- Turns a rotary table from a hand-driven worm. Datum: the mounting face on the table's back; depths run away from it.
- The table offers a register 86.02 mm across and 3 mm high, and four M6 threads on a 100 mm circle.
- Worm: nitrided steel, single start, right-handed, normal module 1.5, 14.5 degree flanks, lead angle 3.5 degrees, pitch diameter 24.57 mm. Its axis is 79.91 mm from the wheel's axis and 15.3 mm deep.
- Ratio 90:1.
- A fixed boss 81 mm across rises to 6 mm from the datum. The surrounding room is 160 mm across and 36 mm deep.
- Torque up to 47 N m, both ways, slow, in an oil bath.
- 400 a year.

Ninety teeth at module 1.5 and a 3.5 degree helix give a pitch circle of 135.25 mm. I hob them straight across with a hob of ordinary size, which is simple but leaves contact at points. At 47 N m two teeth carry about 360 N each, and I estimate 1,070 MPa, to be tested. Bronze wouldn't bear that. 42CrMo4, nitrided after hobbing, should bear about 1,250 MPa for the few load cycles of hand work.

The toothed rim is 13 mm wide, centred on the worm within 0.2 mm. Beside it the neck drops to 126 mm, below the tooth roots at 131.5 mm, so the hob runs out freely.

A 10 mm web takes four M6 screws. Behind it the bore opens to 114 mm, which makes room for their heads and clears the boss. The 86 mm bore is ground after hardening and sits 0.02 mm tight on the register, so the teeth run true with the table.

The part in CadQuery (millimetres):

```python
"""Worm wheel."""

from math import acos, atan, cos, degrees, pi, radians, sin, tan
import cadquery as cq

CLEAR = {5: 5.5, 6: 6.6, 8: 8.4}
EDGE = 0.5
REGISTER_D = 86
MODULE, TEETH, HELIX, PRESSURE, BACKLASH = 1.5, 90, 3.5, 14.5, 0.04
LEAD = pi * MODULE / cos(radians(HELIX))
WHEEL_PD = TEETH * LEAD / pi
WHEEL_D = WHEEL_PD + 2 * MODULE
WHEEL_L, WHEEL_FACE, WHEEL_WEB, WHEEL_NECK_D, WHEEL_CUP_D, WHEEL_PCD = 22, 13, 10, 126, 114, 100


def stepped(z, *steps):
    """(r, z) outline of a shaft from z through (diameter, end) steps, with its outer corners chamfered."""
    points, sizes = [], [0, *(d for d, _ in steps), 0]
    for before, (d, end), after in zip(sizes, steps, sizes[2:]):
        a, b = (EDGE if d - other >= 4 * EDGE else (d - other) / 2 for other in (before, after))
        points += [(d / 2 - a, z), (d / 2, z + a)] if a > 0 else [(d / 2, z)]
        points += [(d / 2, end - b), (d / 2 - b, end)] if b > 0 else [(d / 2, end)]
        z = end
    return list(dict.fromkeys(points))


def bored(z, *steps):
    """(r, z) outline of a bore from z through (diameter, end) steps, with both mouths chamfered."""
    points = [(steps[0][0] / 2 + EDGE, z)]
    z += EDGE
    for d, end in steps:
        points += [(d / 2, z), (d / 2, end)]
        z = end
    return points[:-1] + [(d / 2, z - EDGE), (d / 2 + EDGE, z)]


WHEEL_OUT = stepped(0, (WHEEL_NECK_D, WHEEL_L - WHEEL_FACE), (WHEEL_D, WHEEL_L))
WHEEL_BORE = bored(0, (REGISTER_D, WHEEL_WEB), (WHEEL_CUP_D, WHEEL_L))


def flank(r, side):
    """The point at radius r on one involute flank of the tooth gap that lies on +x."""
    pressure = atan(tan(radians(PRESSURE)) / cos(radians(HELIX)))
    roll = acos(WHEEL_PD / 2 * cos(pressure) / r)
    half = pi / 2 / TEETH + BACKLASH / WHEEL_PD + (tan(roll) - roll) - (tan(pressure) - pressure)
    return r * cos(half), side * r * sin(half)


# The hob can't plunge a throat, so the teeth are nitrided steel, and 14.5 degree flanks keep two or three in mesh:
# 1070 MPa at 47 Nm, where they bear 1250
radii = [WHEEL_PD / 2 + k * 1.25 * MODULE for k in (-1, 0, 1)]
twist = degrees(WHEEL_FACE * tan(radians(HELIX)) / WHEEL_PD)
left = [flank(r, 1) for r in radii]
right = [flank(r, -1) for r in radii]
section = (
    cq.Workplane("XY")
    .moveTo(*left[0])
    .threePointArc(left[1], left[2])
    .lineTo(*right[2])
    .threePointArc(right[1], right[0])
    .close()
    .val()
)
gap = cq.Solid.makeLoft(
    [
        section.moved(cq.Location(cq.Vector(0, 0, z), cq.Vector(0, 0, 1), angle))
        for z, angle in ((WHEEL_L - WHEEL_FACE, -twist), (WHEEL_L, twist))
    ],
    True,
)
gaps = [gap.rotate(cq.Vector(0, 0, 0), cq.Vector(0, 0, 1), (k + 0.5) * 360 / TEETH) for k in range(TEETH)]

holes = (
    cq.Workplane("XY")
    .polarArray(WHEEL_PCD / 2, 45, 360, 4)
    .circle(CLEAR[6] / 2)
    .extrude(WHEEL_L)
)
wheel = (
    cq.Workplane("XZ")
    .polyline(WHEEL_OUT + WHEEL_BORE[::-1])
    .close()
    .revolve(360, (0, 0, 0), (0, 1, 0))
    .cut(holes)
    .cut(cq.Workplane("XY").newObject(gaps))
)

result = wheel
```
